- Carries the operator's controls in the 25.4 mm steel worktop of a machine-tending cart.
- Worktop: a through opening 56 × 410 with 8 mm corners. The top must stay level, so that coolant and chips wipe off.
- Six controls in one row, from front to back: lamp 54 across, three buttons 29.5 across, emergency stop on a 60 disc, isolator with a 58 square plate.
- Each needs a 22.3 hole. Its thread is M22 and reaches at least 14 mm below the surface; a ring nut 28 across and 5 high goes on from below.
- The stop gets struck by hand, and mustn't be confused with the buttons beside it.
- 40 pieces a year.

A 14 mm thread can't clamp through a 25.4 mm worktop, so the controls need a thin land of their own. I laser cut it from 4.76 mm S235, the worktop's own kind of steel, so it can be welded in flush and coated with it. Plate and nut together take 9.8 mm of the thread.

A plate cut to the opening's own size, 56 × 410 with 8 mm corners, has no play and may not drop in. So the outline is 0.5 mm smaller all round, 55 × 409 with 7.5 mm corners, and the weld fills the gap. Below the plate the opening leaves 14 mm on each side of a ring nut for the spanner.

The holes lie on the centre line at −171, −99, −39, 21, 81 and 171 mm from the middle. The buttons are 60 apart, which leaves 30 mm between their rims. The stop's disc is 15 mm from the nearest button, and the isolator stands 90 mm further on, since it is turned with the whole hand.

The model, in CadQuery:

```python
"""Control plate."""

import cadquery as cq

LAMP_Y, BUTTON_Y, STOP_Y, ISOLATOR_Y = 150, (222, 282, 342), 402, 492
CONTROL_HOLE = 22.3
CONTROL_PLATE = (56, 410, 8)  # the worktop's opening
WELD_GAP = 0.5  # all round the plate, so that it drops in; the weld fills it
CONTROL_LAND = 4.76
CONTROL_Y = (LAMP_Y, *BUTTON_Y, STOP_Y, ISOLATOR_Y)
CONTROL_MID_Y = (LAMP_Y + ISOLATOR_Y) / 2


def make_control_plate():
    width, length, corner = CONTROL_PLATE
    return (
        cq.Workplane("XY")
        .rect(width - 2 * WELD_GAP, length - 2 * WELD_GAP)
        .extrude(CONTROL_LAND)
        .edges("|Z")
        .fillet(corner - WELD_GAP)
        .faces(">Z")
        .workplane(origin=(0, 0, CONTROL_LAND))
        .pushPoints([(0, y - CONTROL_MID_Y) for y in CONTROL_Y])
        .hole(CONTROL_HOLE)
    )


result = make_control_plate()
```
